A drone's power tether plugs in from below, and this piece holds and shelters the socket. It hangs under the belly plate, whose underside is the datum, on two M3 screws 47 mm apart, centred on a 16 mm cable hole. The bought socket has an M20 barrel that reaches 18 mm in front of its mounting face and 20 mm behind it, a 25 mm flange in front, and a hexagon nut 24 across flats and 3 thick. Crews wearing thin gloves release the plug by pulling its sleeve. Rain runs down the belly; the tether's pull goes to a separate eye. There are 300 mm of free height below. Make 50 a year.

Fingers have to reach the plug's sleeve, and that fixes the height of the socket. The shroud is 56 mm long and its mounting floor lies 38 mm down, so the socket's face ends level with the mouth. Set deeper, the plug's sleeve would sit in a gap of only 8.5 mm round the barrel.

Behind the socket, 38 − 20 = 18 mm remain for the leads to enter the cable hole.

The tube is 34 mm across at the plate and flares to 40 mm at the mouth, with 1.5 mm walls. It opens downward, so rain drips off its edge. A hexagonal pocket, 24.4 across flats and 3 deep, keeps the nut from turning, and the socket is screwed in from below without a second spanner.

Rain can creep in between the tube's rim and the belly plate, where nothing seals. On a closed floor it would gather round the nut, and 15 mm above the nut it would reach the live terminals at the socket's back. So a 3 mm hole runs right through the floor at one corner of the hexagon, 14.2 mm from the axis, where it drains the pocket and just clears the socket's flange (14.2 − 1.5 = 12.7 mm against 12.5 mm). The nut's corner reaches out 13.9 mm and leaves the outer 1.8 mm of the hole open.

Floor, pocket and flare are sintered as one piece of PA12. Two ears, 2 mm thick, take the screws.

CAD program (FreeCAD, mm):

```python
"""Tether shroud. Holds the tether's socket at its mouth, so that fingers reach the plug's sleeve; a hexagon keeps the socket's nut. z runs down."""

import math
import FreeCAD as App
import Part
from FreeCAD import Vector

WALL = 1.5
SHROUD_D = (34, 40)
SHROUD_H = 56
SHROUD_FLOOR, SHROUD_EAR, SHROUD_TURN, SHROUD_FLANGE = 38, 23.5, 130, 2  # the socket's face lies level with the mouth
SHROUD_DRAIN = (3, 14.2)  # diameter, distance from the axis: just clear of the socket's flange
DOWN = Vector(0, 0, -1)


def sin(degrees):
    return math.sin(math.radians(degrees))


def cos(degrees):
    return math.cos(math.radians(degrees))


def polar(radius, angles):
    return [(radius * cos(a), radius * sin(a)) for a in angles]


def flat(points):
    return Part.Face(Part.makePolygon(points + points[:1]))


def sink(shape, d, depth, places):
    """Holes that run from each place toward -z, here up toward the belly plate."""
    return shape.cut([boss(d, depth, place) for place in places])


def boss(d, depth, place):
    """A round boss that runs from its place toward -z, here up toward the belly plate."""
    return Part.makeCylinder(d / 2, depth, place, DOWN)


def at_z(points, z):
    return [Vector(x, y, z) for x, y in points]


def spun(profile):
    """The section (radius, z) turned about z."""
    return flat([Vector(r, 0, z) for r, z in profile]).revolve(Vector(0, 0, 0), Vector(0, 0, 1), 360)


SHROUD_EARS = polar(SHROUD_EAR, (SHROUD_TURN, SHROUD_TURN + 180))

top, mouth, floor = SHROUD_D[0] / 2, SHROUD_D[1] / 2, SHROUD_FLOOR - SHROUD_FLANGE
shroud = spun([(top - WALL, 0), (top, 0), (top, 12), (mouth, SHROUD_H), (mouth - WALL, SHROUD_H), (top - WALL, 12)])
shroud = shroud.fuse(boss(2 * top + 1, SHROUD_FLANGE + 3, Vector(0, 0, SHROUD_FLOOR))).removeSplitter()

hexagon = flat(at_z(polar(12.2 / cos(30), range(0, 360, 60)), floor))
shroud = shroud.cut(hexagon.extrude(DOWN * 3))
shroud = sink(shroud, 20.3, SHROUD_FLANGE, [Vector(0, 0, SHROUD_FLOOR)])
shroud = sink(shroud, SHROUD_DRAIN[0], SHROUD_FLANGE + 3, [Vector(SHROUD_DRAIN[1], 0, SHROUD_FLOOR)])  # drains the room above, at a corner of the hexagon

slot = Part.Wire([
    Part.LineSegment(Vector(-SHROUD_EAR, -5, 0), Vector(SHROUD_EAR, -5, 0)).toShape(),
    Part.Arc(Vector(SHROUD_EAR, -5, 0), Vector(SHROUD_EAR + 5, 0, 0), Vector(SHROUD_EAR, 5, 0)).toShape(),
    Part.LineSegment(Vector(SHROUD_EAR, 5, 0), Vector(-SHROUD_EAR, 5, 0)).toShape(),
    Part.Arc(Vector(-SHROUD_EAR, 5, 0), Vector(-SHROUD_EAR - 5, 0, 0), Vector(-SHROUD_EAR, -5, 0)).toShape(),
])
ears = Part.Face(slot).extrude(Vector(0, 0, SHROUD_FLANGE))
ears.rotate(Vector(0, 0, 0), Vector(0, 0, 1), -SHROUD_TURN)
ears = ears.cut(Part.makeCylinder(top - WALL / 2, SHROUD_FLANGE))
shroud = shroud.fuse(ears).removeSplitter()
shroud = sink(shroud, 3.4, SHROUD_FLANGE, at_z([(x, -y) for x, y in SHROUD_EARS], SHROUD_FLANGE))

result = shroud.removeSplitter()
Part.show(result)
```
